A small robot gripper has two plates, 26 mm apart, with a motor and two swinging fingers between them. This part ties the plates at the front, steadies the motor's tail and limits the fingers' opening.

Distances run forward from the finger pivots, heights from midway between the plates.

- Motor: Ø16 mm, its axis 4.8 mm above the middle; its tail ends at 17.
- A toothed rack, 7.94 mm wide, moves forward as the fingers open. It fills heights −12.95 to −3.4. Its front is at 7.5 with the fingers shut, and must be stopped at 11.5.
- Each plate has two 2.1 mm holes, 16.8 mm apart, at 14.75.
- The shut fingers leave 22.5 mm between them at 18.
- The rack can push with 640 N.
- The motor must slide out forward, with its lead.
- Dry indoor use; two grippers a year.

Stop, spacer and motor support meet in one small block, which I mill from 6061-T6.

It is 21 × 26 × 6.5 mm: as high as the gap between the plates and narrow enough for the shut fingers. Its rear face stands at 11.5 mm and meets the rack squarely. Below the motor 9.7 mm of solid metal remains, which covers the rack's whole height.

A 16.2 mm bore steadies the motor with 0.1 mm of play all round. Above it only 0.1 mm of wall would remain, too thin to machine, so an 8 mm slot opens the top.

Four M2 screws, two in each plate, hold the 640 N. The rack pushes 8.2 mm below the middle, so the lower two take 640 × 21.2 / 26 / 2 ≈ 260 N each, or about 146 MPa of shear in the thread's core. All four threads are 3.6 mm deep, because the bore's curve comes close beside the upper two. The block is painted black.

CAD program (CadQuery, mm):

```python
"""Palm. Z runs forward from a point 87 mm behind the finger pivots, Y up from midway between the plates."""

import cadquery as cq

PITCH = {2: 0.4, 2.5: 0.45, 3: 0.5, 4: 0.7, 5: 0.8, 6: 1}
SMALL_MOTOR_D = 16
GRIP_H = 26
PALM_Z = 98.5
PALM_END = 105
PALM_W = 21
PALM_SCREW = (8.4, 101.75)
GRIP_MOTOR_Y = 4.8
RACK_W = 7.94
RACK_PLAY = 0.1


def tap(mouths, m, depth):
    """A blind thread, with its core hole two pitches deeper."""
    thread = mouths.circle(m / 2).extrude(depth)
    core = mouths.circle((m - PITCH[m]) / 2).extrude(depth + 2 * PITCH[m])
    return thread.union(core)


def rack_slot(low):
    """As wide as the rack with its play; here it only takes the thin wall over the motor away."""
    return (
        cq.Workplane("XY", origin=(0, low, PALM_Z))
        .rect(RACK_W + RACK_PLAY, GRIP_H - low, centered=(True, False))
        .extrude(PALM_END - PALM_Z)
    )


x, z = PALM_SCREW
top_taps = tap(cq.Workplane("XZ", origin=(0, GRIP_H / 2, 0)).pushPoints([(-x, z), (x, z)]), 2, 3.6)

result = (
    cq.Workplane("XY", origin=(0, 0, PALM_Z))
    .box(PALM_W, GRIP_H, PALM_END - PALM_Z, centered=(True, True, False))
    .moveTo(0, GRIP_MOTOR_Y)
    .circle((SMALL_MOTOR_D + 0.2) / 2)
    .cutBlind(PALM_END - PALM_Z)
    .cut(rack_slot(GRIP_MOTOR_Y))
    .cut(top_taps)
    .cut(top_taps.mirror("XZ"))
)
```
